Design the piece that carries a hand's push and pull to the rubber stopper of a disposable syringe. We need 50 million a year.

Take the stopper's rear face as datum. Its socket is open to the rear: a lip of 8.4 mm bore runs 2.1 mm deep, then an 11 mm chamber reaches to 5.4 mm. The stopper's sealing ribs stand 2.4 and 5.2 mm ahead of the datum and need firm backing from inside. There must be no end float.

The barrel's bore is 15.6 mm at its narrowest, and so is a bead inside its mouth. With the stopper home, the mouth is 70.7 mm behind the datum; keep at least 12.5 mm free between it and the thumb rest, and end within 95 mm. The thumb rest must stay under 19 mm across.

Loads are 65 N pushing and 25 N pulling. Keep it light.

A cross of 1 mm ribs, 15 mm over its outline, guides itself in the bead and has no thick core to sink. The 8.4 mm neck is slimmest, at about 15.5 mm², where even 65 N gives only 4.2 MPa.

Medical polypropylene is light and cheap, and moulds well in thin ribs. The injection mould splits lengthwise through one pair of ribs; the other pair and all the discs have 0.6 degrees of draft.

The head is two 11 mm discs, 1.3 mm thick, one under each sealing rib. At 3.9 mm overall it is 0.6 mm longer than its chamber, so the rubber grips it without float. Its front edge is chamfered to enter the lip. A 15.2 mm disc backs the stopper's rear face and still clears bore and bead by 0.2 mm a side. The 18.4 mm thumb disc leaves 14.6 mm free at the mouth, and a rim of 2.4 mm to pull on.

The part in build123d (millimetres):

```python
"""Plunger."""

from math import radians, tan
from build123d import *

LIP_D = 8.4
HEAD_D, HEAD_L, HEAD_T, HEAD_LEAD = 11, 3.9, 1.3, 0.6  # two discs, one under each sealing rib
NECK_L = 1.9
BACKING_D, BACKING_T = 15.2, 1.2  # clears bore and bead
EDGE_FILLET = 0.2
STEM_W, STEM_END_W, STEM_TAPER_L = 15, 13.6, 35
RIB_T, ROOT_FILLET = 1, 0.3
PLUNGER_L = 86.6
THUMB_D, THUMB_T, THUMB_FILLET = 18.4, 1.3, 0.5
DRAFT = 0.6
DISC_STOCK = 0.1  # the draft trims it off


def corners(sketch, *points):
    return [sketch.vertices().sort_by_distance(p)[0] for p in points]


def make_disc(x, diameter, thickness, rounding, lead=0):
    """A disc across the stem from x onward; its faces lean in from the parting at z = 0."""
    with BuildPart() as disc:
        with BuildSketch() as section, Locations((x + thickness / 2, diameter / 4)):
            Rectangle(thickness + DISC_STOCK, diameter / 2)
            if lead:
                chamfer(corners(section, (x, diameter / 2)), lead)
            fillet(section.vertices().group_by(Axis.Y)[-1], rounding)
        revolve(axis=Axis.X)
        with BuildSketch(), Locations((x + thickness / 2, 0)):
            Rectangle(thickness, 2 * diameter)
        extrude(amount=diameter, both=True, taper=DRAFT, mode=Mode.INTERSECT)
    return disc.part


discs = [make_disc(-NECK_L - HEAD_L, HEAD_D, HEAD_T, EDGE_FILLET, lead=HEAD_LEAD),
         make_disc(-NECK_L - HEAD_T, HEAD_D, HEAD_T, EDGE_FILLET),
         make_disc(0, BACKING_D, BACKING_T, EDGE_FILLET),
         make_disc(PLUNGER_L - THUMB_T, THUMB_D, THUMB_T, THUMB_FILLET)]
start, step, end = HEAD_T / 2 - NECK_L - HEAD_L, BACKING_T / 2, PLUNGER_L - THUMB_T / 2
edge = RIB_T / 2 - STEM_W * tan(radians(DRAFT))
with BuildPart() as plunger:
    # Cross of ribs; the upright pair has draft
    with BuildSketch(Plane.YZ.offset(start)) as cross:
        Rectangle(2 * STEM_W, RIB_T)
        Polygon((RIB_T / 2, 0), (edge, STEM_W), (-edge, STEM_W), (-RIB_T / 2, 0), (-edge, -STEM_W), (edge, -STEM_W), align=None)
        fillet(cross.vertices().sort_by_distance((0, 0))[:4], ROOT_FILLET)
    extrude(amount=end - start)
    # Their outline: neck, stem, and the taper toward the thumb
    with BuildSketch():
        Polygon((start, 0), (end, 0), (end, STEM_END_W / 2), (end - STEM_TAPER_L, STEM_W / 2),
                (step, STEM_W / 2), (step, LIP_D / 2), (start, LIP_D / 2), align=None)
    revolve(axis=Axis.X, mode=Mode.INTERSECT)
    add(discs)

result = plunger.part
```
